One flexible mat returns all eight keys of a toy and closes their contacts. Heights in millimetres above the circuit board it lies on; x from the toy's nose, y from its middle.
- Stem tips rest at 3.8 and drop 1.35 to 1.5, at (63.2, 0), (83.1, 0), (100.1, 0), (64.2, ±18.1), (86.7, −18.3), (84.5, 18.3), (101.4, 14.4).
- Below each lies a pair of pads, to be bridged by a carbon pill of 3 × 0.5.
- A frame clamps the mat at height 1.0 along its edge and between the keys. One 5 mm post of it passes to the board at (103, −16).
- Board: holes of 2.0 at (74, −8.4) and (93, 8.4), 1.2 thick. Area free for the mat: x 55.5 to 108, |y| up to 24.2, its two corners at x 108 rounded to a radius of 7.
- Key force 1.5 to 2.5 N with a clear snap; no rattle at rest.
- 100,000 a year.

A thin cone that buckles gives the snap and the return in one shape, so eight keys need no springs. Silicone keeps that feel over many presses and is pressed in a shut mould over the eight carbon pills, which bond in place.

Each dome is 8.1 mm across where it leaves the sheet, with a web about 0.5 mm thick. It is moulded 4.1 mm high, so a stem resting at 3.8 preloads it by 0.3 mm and cannot rattle. The pill hangs 1.3 mm over the board as moulded and 1.0 mm once preloaded. The shortest stroke, 1.35 mm, still closes it with 0.35 mm to spare. The force must be tried on first samples; the web's thickness sets it.

The sheet is 1 mm thick, to suit the clamp. Trapped air would stiffen the domes, so channels 1 mm wide and 0.3 mm deep lead from each to the edge. Two 1.8 mm pegs locate the mat in the board.

The part in CadQuery (millimetres):

```python
"""Key mat. Its sheet lies on z = 0. Each dome is a thin cone that buckles and brings its pill down on the board."""

from math import cos, radians, tan
import cadquery as cq

DRAFT = 1.0
KEYS = {
    "Times key": ((62, 0, 56), 0, 4, (16.4, 16), 7.5, "times", "#ffcf1f"),
    "Clear key": ((82.8, 0, 57), 0, 1, (16.4, 16), 7.5, "ring", "#1474d4"),
    "Sound key": ((102.8, 0, 55.8), 0, -9, (15.4, 16), 11, "bar", "#ff7a1c"),
    "Plus key": ((63.3, -24.4, 52.4), 25, 4, (18.2, 14.4), 9.5, "plus", "#12b52e"),
    "Equals key": ((87, -25, 53.4), 25, -1, (18.2, 14.4), 10, "equals", "#ff6318"),
    "Reverse key": ((63.3, 24.4, 52.4), -25, 4, (18.2, 14.4), 9.5, "divide", "#f0287d"),
    "Left key": ((84.8, 25, 53.4), -25, -1, (16.4, 14.4), 10, "minus", "#12b52e"),
    "Right key": ((103.2, 20.8, 54), -23, -7, (13.4, 13), 12.5, "", "#ffcf1f"),
}
BOARD_Z, BOARD_T, BOARD_X, BOARD_HALF, BOARD_R = 34, 1.2, (44.5, 108), 24.2, 7
BOARD_SCREWS, MAT_PEGS, PEG_HOLE = ((48.5, -17.5), (48.5, 17.5), (103, -16)), ((74, -8.4), (93, 8.4)), 2
MAT_Z = BOARD_Z + BOARD_T
MAT_T, MAT_FROM, DOME_TOP, DOME_FOOT, DOME_HEAD, PILL, VENT = 1, 55.5, 39, 7.4, 4.6, (3, 0.5), (1, 0.6)
PILL_Z = MAT_Z + 1.3
DOME_PRELOAD = 0.3
BOSS_D = 5


def post(at, d, tip, root, draft=DRAFT):
    """An upright round post, or the pin for a hole: d across at the height tip, growing toward root."""
    grown = d / 2 + abs(root - tip) * tan(radians(draft))
    return cq.Solid.makeCone(d / 2, grown, abs(root - tip), cq.Vector(*at, tip), cq.Vector(0, 0, root - tip))


def key_foot(name, z):
    """Where the key's axis passes the height z."""
    (x, y, top), roll, pitch = KEYS[name][:3]
    drop = top - z
    return x + drop * tan(radians(pitch)), y + drop * tan(radians(roll)) / cos(radians(pitch))


DOMES = [key_foot(name, DOME_TOP) for name in KEYS]


def board_outline(height, inset=0.0, start=BOARD_X[0]):
    return (
        cq.Workplane("XY")
        .moveTo((start + BOARD_X[1]) / 2, 0)
        .rect(BOARD_X[1] - start - 2 * inset, 2 * (BOARD_HALF - inset))
        .extrude(height)
        .edges("|Z")
        .fillet(BOARD_R - inset)
    )


top, pill, foot, head = DOME_TOP + DOME_PRELOAD - MAT_Z, PILL_Z - MAT_Z + PILL[1] / 2, DOME_FOOT / 2, DOME_HEAD / 2
dome = (
    cq.Workplane("XZ")
    .polyline([
        (foot, 0), (foot + 0.8, 0), (foot + 0.8, MAT_T), (foot + 0.35, MAT_T), (head + 0.05, top - 0.8), (head, top), (0, top), (0, pill + PILL[1] / 2),
        (PILL[0] / 2, pill + PILL[1] / 2), (PILL[0] / 2, pill), (head - 0.25, pill), (head - 0.15, top - 1.35), (foot, 0.65),
    ])
    .close()
    .revolve(360, (0, 0, 0), (0, 1, 0))
)

p = (
    board_outline(MAT_T, 0.3, MAT_FROM)
    .cut(cq.Workplane("XY").pushPoints(DOMES).circle(foot + 0.4).extrude(MAT_T))
    .cut(cq.Workplane("XY").pushPoints(BOARD_SCREWS).circle(BOSS_D / 2 + 0.2).extrude(MAT_T))
)
for x, y in DOMES:
    p = p.union(dome.translate((x, y, 0)))
for at in MAT_PEGS:
    p = p.union(cq.Workplane(obj=post(at, PEG_HOLE - 0.2, -BOARD_T - 0.4, 0.1)))

# air channels run out to the edge: one along the middle row, one sideways from each other dome
p = p.cut(cq.Workplane("XY").box(BOARD_X[1] - BOARD_X[0], *VENT).translate((sum(BOARD_X) / 2, 0, 0)))
for x, y in DOMES:
    if abs(y) > 1:
        p = p.cut(cq.Workplane("XY").box(VENT[0], 14, VENT[1]).translate((x, y + (7 if y > 0 else -7), 0)))

result = p
```
